- Function: cross member of a serving robot's welded body frame, joining both shoulders. One per robot, 100 a year.
- Datum: the shoulder axis, which runs across the robot, and the robot's middle.
- It rests on two 20 mm square steel rails that run fore and aft at x = ±135 mm, their tops 15 mm below the axis.
- A 6.35 mm steel plate is welded to each end. The plates' outer faces must be 390 mm apart.
- A guest leaning on a corner of the full tray twists one end about the axis with about 130 N m, and bends the beam over the rail with about 40 N m.
- One 3 mm sensor lead enters from each arm along the axis. Both must leave toward the back at the middle, without chafing.
- Indoors, in moist air.

Twist governs, which calls for a closed section; the leads call for a hollow one. Square tube in mild steel S235 gives both, and welds directly to the steel rails and plates.

I take 30 x 30 x 2 mm. Twist gives 130,000 / (2 x 784 x 2) = 41 MPa of shear, and bending gives 40,000 / 1,815 = 22 MPa, the rounded corners allowed for. Its half height of 15 mm puts the tube's centre on the shoulder axis when it rests on the rails.

The length is 390 less two plates, or 377.3 mm. Sawn square, the ends set the spacing of the shoulders.

One 16 mm hole in the middle of the rear wall lets the leads out and takes a grommet. There, between the rails, much of the twist has already gone into the frame. The hole also lies at mid-height, where vertical bending hardly stresses the wall. The beam is painted black with the finished frame.

The part in build123d (millimetres):

```python
"""Shoulder beam, centred on the shoulder axis at the robot's middle. Here z runs along that axis, x to the robot's back and y up."""

from build123d import *

BASE = (Align.CENTER, Align.CENTER, Align.MIN)
BEAM = 30
BEAM_WALL = 2
BEAM_HALF = 195
SHOULDER_PLATE_T = 6.35
BEAM_CABLE_D = 16
BEAM_L = 2 * (BEAM_HALF - SHOULDER_PLATE_T)


def square_tube(size, wall, length):
    with BuildPart() as tube:
        with BuildSketch():
            RectangleRounded(size, size, 2 * wall)
            RectangleRounded(size - 2 * wall, size - 2 * wall, wall, mode=Mode.SUBTRACT)
        extrude(amount=length / 2, both=True)
    return tube.part


with BuildPart() as beam:
    add(square_tube(BEAM, BEAM_WALL, BEAM_L))
    with Locations(Rotation(0, 90, 0)):
        Cylinder(BEAM_CABLE_D / 2, BEAM, align=BASE, mode=Mode.SUBTRACT)

result = beam.part
```
